A robot's turret must turn a full circle and then stop dead against the base. A lug on the turret swings a loose dog over until it lies on one of two polyurethane pads. Design the dog; 400 a year.

Datum: the pivot's axis and the base's top face.

- Pivot pin: 27.92 mm, with the underside of its head 44.5 above the base.
- Swing: 35° each way from the line to the turret's axis.
- Pads: 28 high. With the dog swung over, a pad's face lies parallel to the dog's centre line, 11 mm from it, from 36 to 88 mm out.
- Lug: its underside is 31 above the base. In mid-swing it covers 40 to 94 mm from the pivot. At the stop a bevel 16 mm long lies flat on the dog, about 51 mm out.
- Load there: 40 kN, square to the flank.
- A cast neck stands 95 mm from the pivot.

At the stop the dog is a spacer. The lug presses on one flank at 51 mm and the pad backs the other between 36 and 77, so, seen from above, little of the 40 kN reaches the pivot. The pads' position makes the arm 22 wide, with straight, parallel flanks.

The height does two jobs. The lowest 28 mm lies on the pad, and the lug meets the dog above 31. At 44 high the lug overlaps it by 13 mm, and 0.5 is left under the pin's head. The contact then bears 40,000 / (13 × 16) = 192 MPa, which C45 takes without hardening. Lug and pad act at different heights, on average 37.5 and 14 mm, which also twists the dog, so I leave it solid. That isn't enough in C45. Only the pivot can take these 40 × 23.5 = 940 N m, and the arm beside it then bears 940,000 / (0.246 × 44 × 22²) = 179 MPa in shear, where unhardened C45 yields at about 0.58 × 305 = 177. So I make the dog of 42CrMo4, quenched and tempered to a yield point of at least 650 MPa, which leaves a reserve of 2.1. The same moment would bend a 27.92 pin, bored 17.5 for an M16 screw, to 520 MPa, and the screw's pull of up to 140 kN would press it with another 375. Such steel alone can't bear these 895 MPa. I therefore ask the pin's designer for that steel and for 39.92 mm, where they fall to 295, with a head of 50, and the base's designer for a seat of 40 and a milled face that reaches 28 behind the pivot. The screw still holds the pin down: at full pull the seat pushes back 940 / 140 = 6.7 mm off the axis, well within its radius of 20. The dog is drawn for this pin, with an eye of 54.

The tip is round and ends 88 from the pivot, 7 short of the neck. The eye has 7 mm of wall round a 40 bore and stays 13 clear of the lug, and hollows of 20 radius lead from it into the arm. It is one milled outline with one bored hole.

CAD program (build123d, mm):

```python
"""Stop dog."""

import math
from build123d import *

CUT = Mode.SUBTRACT
HERE = Location()
STOCK = 3
LEAD_IN = 0.8
SEAL_LEAD = (2, 30)
DOG = (88, 22, 44)
DOG_PIVOT = (40, 50, 4.5)  # the pin's seat, its head and the head's thickness


def outline(corners):
    """A face through corners (x, y) or (x, y, radius)."""
    points = [Vector(*c[:2]) for c in corners]
    if sum(a.cross(b).Z for a, b in zip(points, points[1:] + points[:1])) < 0:
        return outline(corners[::-1])
    bends = []
    for k, (p, c) in enumerate(zip(points, corners)):
        a, b = (points[k - 1] - p).normalized(), (points[(k + 1) % len(points)] - p).normalized()
        r, half = c[2] if len(c) > 2 else 0, math.radians(a.get_angle(b)) / 2
        bends.append((p + a * r / math.tan(half), p + (a + b).normalized() * (r / math.sin(half) - r), p + b * r / math.tan(half)) if r else (p,))
    return joined(bends)


def joined(bends):
    """A face from corners and three-point arcs, with straight lines between them."""
    edges = []
    for bend, following in zip(bends, bends[1:] + bends[:1]):
        if len(bend) == 3:
            edges.append(Edge.make_three_point_arc(*bend))
        if (following[0] - bend[-1]).length > 1e-6:
            edges.append(Edge.make_line(bend[-1], following[0]))
    return Face(Wire(edges))


def looped(circles):
    """A face whose outline runs anticlockwise round circles (x, y, radius); a negative radius is a hollow."""
    normals = []
    for (x0, y0, r0), (x1, y1, r1) in zip(circles, circles[1:] + circles[:1]):
        normals.append(math.atan2(y1 - y0, x1 - x0) - math.acos((r0 - r1) / math.hypot(x1 - x0, y1 - y0)))
    bends = []
    for k, (x, y, r) in enumerate(circles):
        sweep = (normals[k] - normals[k - 1]) % math.copysign(math.tau, r)
        bends.append([Vector(x + r * math.cos(a), y + r * math.sin(a)) for a in (normals[k - 1] + f * sweep for f in (0, 0.5, 1))])
    return joined(bends)


def prism(face, z0, z1, at=HERE, mode=Mode.ADD):
    extrude(at * Pos(0, 0, z0) * face, z1 - z0, mode=mode)


def spun(profile, at=HERE, mode=Mode.ADD):
    """A revolve of corners (radius, z) about the frame's z."""
    revolve(at * Plane.XZ.location * outline(profile), Axis.Z.located(at), mode=mode)


def bored(at, steps, above=STOCK + 2):
    """A stepped seat (diameter, depth) under the frame, with a lead-in at its mouth and a longer one at each step that a third value marks as sealed."""
    profile, top = [], 0
    for d, depth, *sealed in steps:
        long, angle = SEAL_LEAD if sealed else (0 if top else LEAD_IN, 45)
        profile += [(d / 2 + long * math.tan(math.radians(angle)), -top)] * bool(long) + [(d / 2, -top - long), (d / 2, -depth)]
        top = depth
    spun([(0, above), (profile[0][0], above), *profile, (0, -top)], at, CUT)


def dog_outline():
    length, width, _ = DOG
    return looped([(0, 0, 27), (-36, 31, -20), (width / 2 - length, 0, width / 2), (-36, -31, -20)])


# 42CrMo4, quenched and tempered, as lug and pad act at different heights and twist it
with BuildPart() as part:
    prism(dog_outline(), 0, DOG[2])
    bored(Pos(0, 0, DOG[2]), [(DOG_PIVOT[0], DOG[2])])

result = part.part
```
